This is the front half of the outer shell round an indoor robot's base; x counts ahead of the wheel axle, y sideways, z up from the floor. The outline is 490 x 420 mm with 70 mm corners, from z = 28 to 219.5, meeting the rear half at x = 0, where straps behind take M4 screws at x = 9, z = 50 and 186; ahead of x = 125 it ends at z = 193 under a scanner slot. It screws to M4 threads in a plate whose underside is at z = 31, at (223, ±18) and (100, ±190), clears castors that sweep 62 mm about (170, ±135), and admits a 56 mm stop-button well at z = 142, two 14 mm sonars 28 mm apart at z = 180, a bumper plug at z = 44 and 15.6 mm high corner lights at z = 156; it meets shoes and mops, 3,000 a year.

A shell with this many openings, wanted 3,000 times a year, is an injection moulding. ABS takes knocks and needs no paint.

The wall is 3 mm thick. It leans by 0.6 degrees, which over 191.5 mm of height costs 2 mm a side at the foot and lets the part leave the tool. The bottom edge is rounded by 8 mm.

All openings in the front are cut straight along x, including the lights that run round the corners. One slide can therefore form the lot, and one more on each side makes the 4.5 mm strap holes. The button opening is 56.3 mm and the sonars' are 14.3, for 0.3 mm of play.

The floor is only a lip, 3 mm thick, so it fills the gap up to the plate at z = 31. Four ears reach inward from it to the plate's threads. Round each castor a 132 mm circle is cut away, which leaves the wheel 4 mm.

CAD program (build123d, mm):

```python
"""Front skirt."""

import functools
import math
from build123d import *

LENGTH = 490
WIDTH = 420
CORNER = 70
CORNER_X = LENGTH / 2 - CORNER
Z_SKIRT = 28
Z_SLOT = 196
Z_WAIST = 220
Z_DECK = 242
WALL = 3
SEAM = 0.5
SKIRT_DRAFT = 0.6
SLOT_X = 125  # rear wall of the scanner slot
LIGHT_Z, LIGHT_H, LIGHT_X, LIGHT_Y = 156, 16, 185, 85
BUTTON_Z = 142
BEZEL_D = 56
BUMPER_Z = 44
BUMPER_H = 14
MAIN_SWITCH_Z, CONTROL_HOLE = 206, 16.2  # panel hole for a 16 mm control
SONAR_Z = {1: 180, -1: 167}  # front and rear
SONAR_D, SONAR_PITCH = 14, 28
GRIP_X = -88
GRIP_Z = 191
GRIP_L = 115
GRIP_H = 30
STRAP_Z = 118
STRAP_HOLES = (18, 136)
STRIP_Z = (88, 62)
STRIP_STUDS = 36
CASTOR_X = 170
CASTOR_Y = 135
CASTOR_WELL = 66
SKIRT_EARS = [(x, s * y) for x, y in ((223, 18), (100, 190)) for s in (1, -1)]
CLEAR = {3: 3.4, 4: 4.5, 5: 5.5, 6: 6.6}  # clearance holes, ISO 273
SIDES = (1, -1)
CUT = Mode.SUBTRACT


def slope(degrees):
    return math.tan(math.radians(degrees))


def level(z):
    return Plane.XY.offset(z)


def across(x):
    return Plane.YZ.offset(x)


def corners(size, at=(0, 0)):
    return [(at[0] + a * size[0] / 2, at[1] + b * size[1] / 2) for a in SIDES for b in SIDES]


def outline(inset=0, mode=Mode.ADD):
    """The robot's plan."""
    RectangleRounded(LENGTH - 2 * inset, WIDTH - 2 * inset, CORNER - inset, mode=mode)


def holes(d, points, mode=CUT):
    with Locations(*points):
        Circle(d / 2, mode=mode)


def block(x0, x1, y0, y1, z0, z1, mode=Mode.ADD):
    with Locations(((x0 + x1) / 2, (y0 + y1) / 2, (z0 + z1) / 2)):
        Box(abs(x1 - x0), abs(y1 - y0), abs(z1 - z0), mode=mode)


def drafted(plane, size, radius, depth, draft, at=(0, 0)):
    """A rounded block that narrows away from its plane."""
    with BuildPart() as part:
        with BuildSketch(plane):
            with Locations(at):
                RectangleRounded(*size, radius)
        with BuildSketch(plane.offset(depth)):
            less = abs(depth) * slope(draft)
            with Locations(at):
                RectangleRounded(size[0] - 2 * less, size[1] - 2 * less, radius - less)
        loft(ruled=True)
    return part.part


def plan_body(z, depth, inset, draft, edge):
    """The robot's plan drawn up or down from z, with its far edge rounded."""
    with BuildPart() as part:
        add(drafted(level(z), (LENGTH - 2 * inset, WIDTH - 2 * inset), CORNER - inset, depth, draft))
        fillet(part.edges().group_by(Axis.Z)[-1 if depth > 0 else 0], edge)
    return part.part


@functools.cache
def skirt_body(inset):
    return plan_body(Z_WAIST - SEAM, Z_SKIRT + inset - Z_WAIST + SEAM, inset, SKIRT_DRAFT, 8 - inset)


def light_outline():
    """A left corner light from ahead, about its mid-height; its inner end slants."""
    tip, out, half = LIGHT_Y - 3, WIDTH / 2 + 12, LIGHT_H / 2
    with BuildSketch() as light:
        Polygon((tip, -half), (out, -half), (out, half), (tip + LIGHT_H, half), align=None)
        fillet(light.vertices(), 2.5)
    return light.sketch


def skirt_end_windows(end):
    """Openings for the lights and the sonar pair; for stop button and bumper plug, or main switch and charging studs."""
    with BuildPart() as part:
        with BuildSketch(across(LIGHT_X)):
            add(Pos(0, LIGHT_Z) * light_outline())
            mirror(about=Plane.YZ)
            holes(SONAR_D + 0.3, [(s * SONAR_PITCH / 2, SONAR_Z[end]) for s in SIDES], Mode.ADD)
            if end > 0:
                holes(BEZEL_D + 0.3, [(0, BUTTON_Z)], Mode.ADD)
                holes(BUMPER_H - 3, [(0, BUMPER_Z)], Mode.ADD)
            else:
                holes(CONTROL_HOLE, [(0, MAIN_SWITCH_Z)], Mode.ADD)
                holes(CLEAR[3], [(s * STRIP_STUDS / 2, z) for s in SIDES for z in STRIP_Z], Mode.ADD)
        extrude(amount=120)
    return part.part


def skirt_side_windows(end):
    with BuildPart() as part:
        with BuildSketch(Plane.XZ):
            holes(CLEAR[4], corners(STRAP_HOLES, (0, STRAP_Z))[:2], Mode.ADD)
            if end < 0:
                with Locations((-GRIP_X, GRIP_Z)):
                    RectangleRounded(GRIP_L + 0.3, GRIP_H + 0.3, 6.15)
        extrude(amount=WIDTH / 2 + 60, both=True)
    return part.part


end = 1

with BuildPart() as part:
    add(skirt_body(0))
    add(skirt_body(WALL), mode=CUT)
    with BuildSketch(level(Z_SKIRT - 1)):  # the floor is a lip with four ears
        outline(14)
        for x, y in SKIRT_EARS:
            with Locations((x + 11, y) if x > CORNER_X else (x, y + math.copysign(11, y))):
                SlotOverall(40, 18, rotation=0 if x > CORNER_X else 90, mode=CUT)
        holes(CLEAR[4], SKIRT_EARS, Mode.ADD)
        holes(2 * CASTOR_WELL, [(CASTOR_X, s * CASTOR_Y) for s in SIDES], Mode.ADD)
    extrude(amount=WALL + 2, mode=CUT)
    block(-LENGTH, SEAM / 2, -WIDTH, WIDTH, 0, Z_DECK, CUT)
    if end > 0:
        with BuildSketch(Plane.XZ):  # scanner slot
            Polygon((SLOT_X, Z_SLOT - WALL), (LENGTH, Z_SLOT - WALL), (LENGTH, Z_WAIST), (SLOT_X - SEAM, Z_WAIST), align=None)
        extrude(amount=WIDTH, both=True, mode=CUT)
    add(skirt_end_windows(end), mode=CUT)
    add(skirt_side_windows(end), mode=CUT)

result = part.part
```
